- Encloses a winch's load brake and carries the crank shaft's outer bearing.
- Datum: shaft axis and the frame wall's outer face; x points away from the drum, z up.
- M6 bolts into the wall at (32.7, 27), (-62.4, 27), (-62.4, -20) and (35.7, -20) mm.
- Inside: a ratchet wheel of 29 mm radius; a pawl with a 24 mm eye on a pin at (-41.8, 4.7), ending 17 mm from the wall; a 28 mm shaft collar ending 22.5 mm from the wall.
- Bearing: bronze bush, 24 mm seat, 4 mm long, with a 30 x 3 mm flange outside.
- The crank arm sweeps 37 mm from the wall; the bush's flange, a washer and a circlip (6.2 mm together) go in between.
- The mounting surface is 34 mm below the shaft.
- Bearing load: 3.0 kN at proof. Salt spray; 6,000 a year.

One drawn shell can be both guard and bearing bracket, which saves a separate casting. It is 304 sheet, 2 mm thick, drawn and restruck, trimmed, then pierced, with the bush's seat reamed last so that it is round.

The cup is a racetrack with 30 mm inside radii and 26.5 mm between its end centres. One end is centred on the shaft and clears the wheel by 1 mm; the other clears the pawl's eye by 2 mm. It stands 28 mm from the wall. The bush reaches 2 mm inside, which leaves 1.5 mm to the collar, and the clip still fits under the crank.

The foot is 113 x 68 mm with four 6.4 mm holes, and stays 1 mm above the mounting surface. The inside bend at the cup's floor is 4 mm, twice the thickness, for the draw.

The bush bears on 2 mm of sheet: 3.0 kN / (24 x 2) = 63 MPa. That is safe, but a short seat.

The model, in CadQuery:

```python
"""Brake cover.

The origin is on the wall's outer face, level with the mounting surface; the shaft is at x = 64.3, y = 34.0.
x points away from the drum, y up and z into the wall, so the cup stands toward -z.
"""

from math import cos, radians, sin
import cadquery as cq


def polar(r, angle, about=(0, 0)):
    return about[0] + r * cos(radians(angle)), about[1] + r * sin(radians(angle))


MODULE = 3
GEAR_TEETH = 45
PINION_TEETH = 11
AXLE, MESH = (0, 88), -40
SHAFT = polar(MODULE * (GEAR_TEETH + PINION_TEETH) / 2, MESH, AXLE)
WALL_END = 107
CORNER_R = 8
M6_HOLE = 6.4
BOLT_Z = (14, 61)
NUT_BOLT, TAPPED = (97, BOLT_Z[1]), [(2, z) for z in BOLT_Z] + [(100, BOLT_Z[0])]  # three are tapped into the wall
COVER_BOLTS = [NUT_BOLT] + TAPPED
CUP_R, CUP_SPAN, CUP_H, CUP_T, CUP_BEND, CUP_ROOT, CUP_FOOT = 32, 26.5, 28, 2, 4, 3, 1
COVER_BUSH = (20, 24, 4, 30, 3)


def cup_form(inset=0):
    """The brake cover's outer face, or with inset its inner face, as a solid that stands on a slab."""
    origin = (SHAFT[0] - CUP_SPAN / 2, SHAFT[1], inset - CUP_T)
    width = 2 * (CUP_R - inset)
    slab = cq.Workplane("XY", origin=origin).rect(6 * CUP_R, 5 * CUP_R).extrude(CUP_H)
    cup = cq.Workplane("XY", origin=origin).slot2D(CUP_SPAN + width, width).extrude(CUP_T - CUP_H)
    form = slab.union(cup)
    form = form.faces("<Z").edges().fillet(CUP_BEND + CUP_T - inset)
    # the slab's underside, without its four outer edges
    root = form.faces("|Z").faces("<Z[1]").edges("not(<X or >X or <Y or >Y)")
    return root.fillet(CUP_ROOT + inset)


left, top = TAPPED[0][0] - CORNER_R, BOLT_Z[1] + CORNER_R
cover = (
    cq.Workplane("XY", origin=(left, CUP_FOOT, -CUP_H))
    .box(WALL_END - left, top - CUP_FOOT, CUP_H, centered=False)
    .edges("|Z")
    .fillet(CORNER_R)
    .intersect(cup_form())
    .cut(cup_form(CUP_T))
)

result = (
    cover.copyWorkplane(cq.Workplane("XY"))
    .pushPoints([SHAFT])
    .hole(COVER_BUSH[1])
    .pushPoints(COVER_BOLTS)
    .hole(M6_HOLE)
)
```
